- The larger half of the first compound gear in a servo's gear train; the motor drives it.
- Driven by a 10-tooth pinion, module 0.3, 20°, profile shift +0.4, on an axis 9.33 mm away. The reduction is 5.2:1, with 0.04 mm of tooth thickness given up for backlash.
- Carries a steel pinion on its own axis. The pinion's end teeth are turned down to 3.54 mm and pressed in, with a shoulder above them.
- Height: the deck is at 0 and the next wheel begins at 1.85 mm. Both must stay clear.
- Load at stall: 2.5 N at the teeth, 0.018 N m into the pinion. Speed up to 3,850 rpm, in grease.
- The servo is carried in model aircraft, so grams count.
- 50,000 a year.

5.2 times ten teeth is 52. The pinion's +0.4 shift is answered with −0.4 here, which makes the wheel 15.96 mm over the tips.

A face of 1 mm is enough. 2.5 N / (1 × 0.3) times a form factor of 3.6 is 30 MPa at the root, far below what 7075-T6 bears. Brass would carry it too but weigh about 1 g more. The thin face also leaves room above and below in the 1.85 mm space.

The blank is turned from bar, its bore reamed to 3.5 mm, and the teeth are hobbed. The bore is plain and round: the pinion's turned-down teeth are 0.04 mm larger and bite into the softer aluminium like a knurl, so neither part needs a keyway or clocking. A 0.15 mm chamfer on the pinion's side starts them straight. The wheel runs bare.

The part in CadQuery (millimetres):

```python
"""First wheel. Its underside is at z = 0 here, which stands 0.35 mm above the deck; the pinion enters from +z."""

from math import acos, cos, pi, radians, sin, tan
import cadquery as cq


class Gear:
    def __init__(self, module, teeth, shift, pressure=20, backlash=0):
        self.module = module
        self.teeth = teeth
        self.shift = shift
        self.pressure = pressure
        self.backlash = backlash


SHIFT, BACKLASH = 0.4, 0.04  # the backlash comes off the wheels, which leaves the pinions their tips
FIRST_WHEEL = Gear(0.3, 52, -SHIFT, backlash=BACKLASH)


def tip_d(gear):
    return gear.module * (gear.teeth + 2 + 2 * gear.shift)


def root_d(gear):
    return gear.module * (gear.teeth - 2.5 + 2 * gear.shift)


BREAK = 0.15  # chamfer on small turned pieces
FIRST_FACE = 1
SMALL_SEAT_D = 3.5


def polar(r, angle):
    return r * cos(angle), r * sin(angle)


def half_tooth(gear, r):
    """Half the angle that an involute tooth takes up at radius r."""
    pressure, pitch_r = radians(gear.pressure), gear.module * gear.teeth / 2
    thick = gear.module * (pi / 2 + 2 * gear.shift * tan(pressure)) - gear.backlash
    roll = acos(min(1, pitch_r * cos(pressure) / r))
    return thick / (2 * pitch_r) + tan(pressure) - pressure - tan(roll) + roll


def gear_outline(gear):
    """Involute teeth, the first of them on +x."""
    tip, root, step = tip_d(gear) / 2, root_d(gear) / 2, 2 * pi / gear.teeth
    foot = max(root, gear.module * gear.teeth / 2 * cos(radians(gear.pressure)))
    radii = [foot + (tip - foot) * k / 3 for k in range(4)]
    start = half_tooth(gear, foot)
    outline = cq.Workplane("XY").moveTo(*polar(root, -start))
    for tooth in range(gear.teeth):
        mid = tooth * step
        rising, falling = ([polar(r, mid + side * half_tooth(gear, r)) for r in radii] for side in (-1, 1))
        if foot > root:
            outline = outline.lineTo(*rising[0])
        outline = (
            outline.spline(rising[1:], includeCurrent=True)
            .threePointArc(polar(tip, mid), falling[-1])
            .spline(falling[-2::-1], includeCurrent=True)
        )
        if foot > root:
            outline = outline.lineTo(*polar(root, mid + start))
        outline = outline.threePointArc(polar(root, mid + step / 2), polar(root, mid + step - start))
    return outline.close()


result = (
    gear_outline(FIRST_WHEEL)
    .extrude(FIRST_FACE)
    .faces(">Z")
    .workplane(origin=(0, 0, FIRST_FACE))
    .cskHole(SMALL_SEAT_D, SMALL_SEAT_D + 2 * BREAK, 90)
)
```
